The equipment box of an outdoor robot has a cover that is level at the back and slopes at the front. This part keeps rain out under the sloping portion.

The datum is the middle of the bend line; distances run across the box and down the slope.

- The box's side walls stand at 168 mm either side. Flat lips 22 mm wide turn inward from them.
- The front edge is 151 mm down, with a lip 22 mm wide turned back up the slope.
- At the bend line the part meets a similar seal, 1.5 mm thick when free, under the level portion.
- M4 screws pass through at 156.5 either side, 44 down, and at 115 either side, 139 down. Each has a shim ring, 8 mm outside and 1 mm thick, which sets the gap.
- The cover is removed for service, and the seal must recover.
- 150 a year, for IP54.

Water can enter along three edges only, since the fourth is the bend, where the other seal takes over. So the shape is a U, open at the bend line.

The two seals only butt there, though. Their ends are cut square and their planes differ by 16°, so at 1 mm thick they part by about 0.3 mm under the cover, across the whole width of each leg. Left dry, that would be a way in for water, so I close both joints with a dab of non-setting sealant, which the cover presses into the gap. The cover still lifts off freely, but the sealant must be renewed whenever it has been off.

I laser cut it from closed-cell foam 1.5 mm thick. The shim rings stop the cover at 1 mm, which squeezes the foam by a third however hard the screws are driven, and matches the neighbouring seal.

It is 330 mm wide and 147 mm long, set in by 3 mm from the side walls and 4.5 mm from the front edge. The legs are 19 mm wide and the front bar 18, which uses nearly the whole width of the lips. That width is needed at the screws: 8.2 mm holes clear the shim rings, and at least 3.9 mm of foam remains between any hole and an edge.

The part in build123d (millimetres):

```python
"""Slope gasket."""

import math
from build123d import *

SIDES = (1, -1)  # left, right
X = Vector(1, 0, 0)
SHIM = {3: 6, 4: 8}  # DIN 988: outside
SHEET = 2
GASKET, GASKET_GAP = 1.5, 1  # EPDM foam, free and squeezed; a DIN 988 shim ring round each screw sets the gap
BOX_HALF = 168
BOX_NOSE_Y = -308
BOX_LIP, BOX_SCREW = 22, 11.5  # flanges under the cover
TOP_Z = 353
KINK_Y = -163
FALL = 16
COVER_SLOPE_SCREW = 44
COVER_NOSE_X = (-115, 115)


def sin(degrees):
    return math.sin(math.radians(degrees))


def cos(degrees):
    return math.cos(math.radians(degrees))


def tan(degrees):
    return math.tan(math.radians(degrees))


def spot(plane, u, v, w=0):
    return plane.from_local_coords((u, v, w))


SLOPE = Plane((0, KINK_Y, TOP_Z), X, (0, -sin(FALL), cos(FALL)))
BOX_TOP = TOP_Z - SHEET - GASKET_GAP
BOX_SLOPE = Plane((0, KINK_Y + (TOP_Z - BOX_TOP) * tan(FALL / 2), BOX_TOP), X, SLOPE.z_dir)
BOX_DOWN = (BOX_SLOPE.origin.Y - BOX_NOSE_Y) / cos(FALL)
SLOPE_SIDE_SCREWS = [spot(BOX_SLOPE, s * (BOX_HALF - BOX_SCREW), -COVER_SLOPE_SCREW) for s in SIDES]
SLOPE_NOSE_SCREWS = [spot(BOX_SLOPE, x, BOX_SCREW + 1 - BOX_DOWN) for x in COVER_NOSE_X]


def disc(d, low, high, at=((0, 0),), mode=Mode.ADD):
    """Upright cylinders from low to high."""
    with Locations(*[(x, y, (low + high) / 2) for x, y in at]):
        Cylinder(d / 2, high - low, mode=mode)


def block(width, length, low, high, at=((0, 0),), radius=0, mode=Mode.ADD):
    """Upright blocks from low to high."""
    with BuildSketch(Plane.XY.offset(low)) as plan:
        with Locations(*at):
            RectangleRounded(width, length, radius) if radius else Rectangle(width, length)
    extrude(plan.sketch, amount=high - low, mode=mode)


plane = BOX_SLOPE
length = 4.5 - BOX_DOWN  # from the bend line, where non-setting sealant closes the joint between each leg and the level gasket
screws = SLOPE_SIDE_SCREWS + SLOPE_NOSE_SCREWS

inner = length - math.copysign(BOX_LIP - 4, length)
with BuildPart() as gasket:
    block(2 * BOX_HALF - 6, abs(length), 0, GASKET, [(0, length / 2)])
    block(2 * (BOX_HALF - BOX_LIP), abs(inner), 0, GASKET, [(0, inner / 2)], mode=Mode.SUBTRACT)
    disc(SHIM[4] + 0.2, 0, GASKET, [tuple(plane.to_local_coords(p))[:2] for p in screws], Mode.SUBTRACT)

result = gasket.part
```
